A small condenser on a fermenter's lid is cooled by water from the user's own hose. This part is the connection on the condenser's shell, used once for the inlet and once for the outlet.

- The shell is a 316L tube, 14 mm outside with a 0.9 mm wall. It has a radial hole of 5 mm for each connection.
- Inside the shell, a gap of 2.1 mm round the exhaust tube carries the water and must stay open.
- Hose: silicone, 6 mm bore, pushed on and pulled off by hand.
- Water pressure: up to 0.5 bar.
- The joint with the shell is never undone and must not leak.
- The condenser is steamed at 121 °C for 30 minutes after every run.
- 400 are needed a year.

A soft hose has to go on by hand and stay on at 0.5 bar. That pressure pushes it off with about 0.05 × π/4 × 7² = 1.9 N, so one barb is enough.

The barb is 7 mm across and stretches the 6 mm hose by a sixth. It tapers over 4 mm to a 5.5 mm tip, which enters the hose before any stretching starts. Behind it lies a 6 mm neck, 9 mm long, on which the hose closes again behind the barb's step.

At the other end a 4.9 mm spigot drops into the shell's hole. It is 0.9 mm long, as thick as the shell, so it doesn't reach into the water gap. The neck's shoulder stops it there for TIG welding. The 3 mm bore leaves the spigot a wall of 0.95 mm.

It is turned from 316L bar, which suits the shell for welding and bears the steam.

CAD program (build123d, mm):

```python
"""Water stub."""

from build123d import *

UP = (Align.CENTER, Align.CENTER, Align.MIN)
CUT = Mode.SUBTRACT
SHELL_WALL = 0.9
STUB_D = 7
STUB_L = 13
STUB_BORE = 3
STUB_HOLE = 5


def rod(d, z0, z1, mode=Mode.ADD):
    with Locations((0, 0, z0)):
        Cylinder(d / 2, z1 - z0, align=UP, mode=mode)


def bore(d, z0, z1):
    rod(d, z0, z1, CUT)


def cone(d0, d1, z0, z1, mode=Mode.ADD):
    with Locations((0, 0, z0)):
        Cone(d0 / 2, d1 / 2, z1 - z0, align=UP, mode=mode)


with BuildPart() as stub:
    rod(STUB_HOLE - 0.1, -SHELL_WALL, 0)
    rod(STUB_D - 1, 0, STUB_L - 4)
    cone(STUB_D, STUB_D - 1.5, STUB_L - 4, STUB_L)
    bore(STUB_BORE, -SHELL_WALL, STUB_L)

result = stub.part
```
